- Keeps a sprung wheel arm from sliding off its fixed post on a tracked robot, and covers the greased pivot.
- Datum: the post's end face and axis.
- Post: 65 mm outside, with an open bore of 42 mm. Four M5 threads, 11 mm deep, lie on a 54 mm circle at 45 degrees to the axes.
- The arm's bronze bush, 65 mm inside and 71 mm outside, ends 0.2 mm behind the datum.
- The arm's hub is 88 mm across; its face lies 2.4 mm behind the datum.
- The arm swings 15 degrees. The worst axial push is 3 kN, with half the robot's weight sliding against a kerb.
- Mud, grit and water; rubble scrapes past, so nothing should stand proud.
- 320 a year.

The cap has to overlap the bush's end, a ring from 65 to 71 mm, and leave the arm free to swing. I make it a plain turned disc of 86 mm. That covers the bush fully and stays 1 mm inside the edge of the arm's hub all round. The bush runs against its flat face, with the 0.2 mm as play.

A spigot of 41.9 mm, 3 mm long, centres it in the post's bore, so the screws needn't locate it.

The disc is 8 mm thick. Each M5 head sits in a counterbore 5 mm deep, flush with the face, with 3 mm of steel under it. The 3 kN push is 750 N a screw, which is light work for an M5.

Nothing is welded to it and the stress is low, so free-cutting steel will do, and it turns quickly. The four holes are drilled afterwards.

The model, in build123d:

```python
"""Pivot cap."""

import math
from build123d import *

CLEAR = {3: 3.4, 4: 4.5, 5: 5.5, 6: 6.6, 8: 9, 10: 11}
COUNTERBORE = {3: 6, 4: 8, 5: 10, 6: 11, 8: 14}
PILOT = 0.1
ARM_HUB = 44
POST_BORE = 42
POST_SCREWS = 54
POST_CAP_T = 8


def polar(r, degrees, about=(0, 0)):
    return (about[0] + r * math.cos(math.radians(degrees)), about[1] + r * math.sin(math.radians(degrees)))


def circle_of(d, count, start=0, about=(0, 0)):
    return [polar(d / 2, start + 360 * k / count, about) for k in range(count)]


def outline(*corners, bevel=False):
    """A face from its corners; a third number rounds the corner, or bevels it."""
    runs = []
    for before, corner, after in zip(corners[-1:] + corners[:-1], corners, corners[1:] + corners[:1]):
        at = Vector(*corner[:2])
        if len(corner) < 3 or not corner[2]:
            runs.append([at])
            continue
        back, on = (Vector(*before[:2]) - at).normalized(), (Vector(*after[:2]) - at).normalized()
        half, r = math.radians(back.get_angle(on)) / 2, corner[2]
        leg = r if bevel else r / math.tan(half)
        crown = [] if bevel else [at + (back + on).normalized() * (r / math.sin(half) - r)]
        runs.append([at + back * leg, *crown, at + on * leg])
    return joined(runs)


def joined(runs):
    """A face from arcs (three points), bevels (two) and corners (one), with straight lines between them."""
    edges = []
    for run, following in zip(runs, runs[1:] + runs[:1]):
        if len(run) > 1:
            edges.append(Edge.make_three_point_arc(*run) if len(run) == 3 else Edge.make_line(*run))
        if (following[0] - run[-1]).length > 1e-6:
            edges.append(Edge.make_line(run[-1], following[0]))
    face = Face(Wire(edges))
    return face if face.normal_at().Z > 0 else -face


CUT = Mode.SUBTRACT
ORIGIN = [(0, 0)]


def pad(faces, z0, z1, plane=Plane.XY, mode=Mode.ADD):
    """Extrudes one face or several between two heights over a plane."""
    faces = faces if isinstance(faces, list) else [faces]
    extrude([plane.offset(min(z0, z1)) * face for face in faces], abs(z1 - z0), dir=plane.z_dir, mode=mode)


def boss(d, z0, z1, at=ORIGIN, plane=Plane.XY, mode=Mode.ADD):
    pad([Face(Wire.make_circle(d / 2, Plane(origin=point))) for point in at], z0, z1, plane, mode)


def bore(d, z0, z1, at=ORIGIN, plane=Plane.XY):
    boss(d, z0, z1, at, plane, CUT)


def spin(*profile, at=ORIGIN, plane=Plane.XY, mode=Mode.ADD):
    """Revolves a profile of (radius, height, chamfer) about the plane's normal."""
    body = Solid.revolve(Plane.XZ * outline(*profile, bevel=True), 360, Axis.Z)
    add([plane * Pos(*point) * body for point in at], mode=mode)


def counterbored(m, z0, seat, z1, at=ORIGIN, plane=Plane.XY):
    bore(CLEAR[m], z0, z1, at, plane)
    bore(COUNTERBORE[m], seat, z1, at, plane)


with BuildPart() as part:
    spin((0, -3), ((POST_BORE - PILOT) / 2, -3, 0.5), ((POST_BORE - PILOT) / 2, 0), (ARM_HUB - 1, 0, 0.5), (ARM_HUB - 1, POST_CAP_T, 1), (0, POST_CAP_T))
    counterbored(5, 0, POST_CAP_T - 5, POST_CAP_T, circle_of(POST_SCREWS, 4, 45))

result = part.part
```
